The rotor core of a ten-pole servo motor is a 60 mm stack of 120 of these. It carries the magnets and drives the shaft. Datum: the axis, with 90° at the top.
- Shaft: seat 32.05 mm, press fit; keyway at 90°, 5 mm wide, its floor 13.5 mm from the axis.
- Magnets: ten round the core, centred at 90° and every 36°. Each spans 31° with an inner radius of 34.5 mm, is glued on, and must be kept evenly spaced.
- Peak torque 28.65 N m, reversing; 3000 rpm.
- Inertia of the whole stack: at most 7.5 kg cm².
- 1.2 million pieces a year, all alike.

The inertia limit decides the face. A plain ring from 32 to 69 mm, 60 mm long, comes to about 9.9 kg cm². Ten windows of 12 mm on a 49 mm circle bring it down to about 6.7. They lie under the middles of the magnets, where the return flux parts to either side and the deep iron carries least. 4 mm of steel stays between window and magnet, and 3.1 mm between neighbouring windows.

Ten pips, 2.6 mm wide and 1 high, stand in the gaps between magnets with about 0.2 mm on each side, so the magnets space themselves during gluing.

The 32 mm bore presses on the shaft. A tongue 4.9 mm wide reaches 2 mm into the keyway and stays 0.5 off its floor. If it took the peak torque alone, shear over the stack would be 1,790 N / 294 mm² = 6 MPa. The sheets are 0.5 mm M400-50A, stamped in a progressive die.

The part in CadQuery (millimetres):

```python
"""Rotor sheet."""

import cadquery as cq

SHEET_T = 0.5
POLES, CORE_D, CORE_BORE, WINDOW_D, WINDOW_PCD = 10, 69, 32, 12, 49
PIP_W, PIP_H, TONGUE_W, TONGUE_H, TONGUE_FIT = 2.6, 1, 5, 2, 0.1

core = (
    cq.Workplane("XY")
    .circle(CORE_D / 2)
    .circle(CORE_BORE / 2)
    .polarArray(WINDOW_PCD / 2, 90, 360, POLES)
    .circle(WINDOW_D / 2)
    .extrude(SHEET_T)
)

# pips that space the magnets
pips = (
    cq.Workplane("XY")
    .polarArray(CORE_D / 2, 90 + 180 / POLES, 360, POLES)
    .rect(2 * PIP_H, PIP_W)
    .extrude(SHEET_T)
    .edges("|Z")
    .fillet(0.3)
)

# the tongue that drives the shaft
tongue = (
    cq.Workplane("XY")
    .center(0, CORE_BORE / 2)
    .rect(TONGUE_W - TONGUE_FIT, 2 * TONGUE_H)
    .extrude(SHEET_T)
    .edges("|Z")
    .fillet(0.3)
)

result = core.union(pips).union(tongue)
```
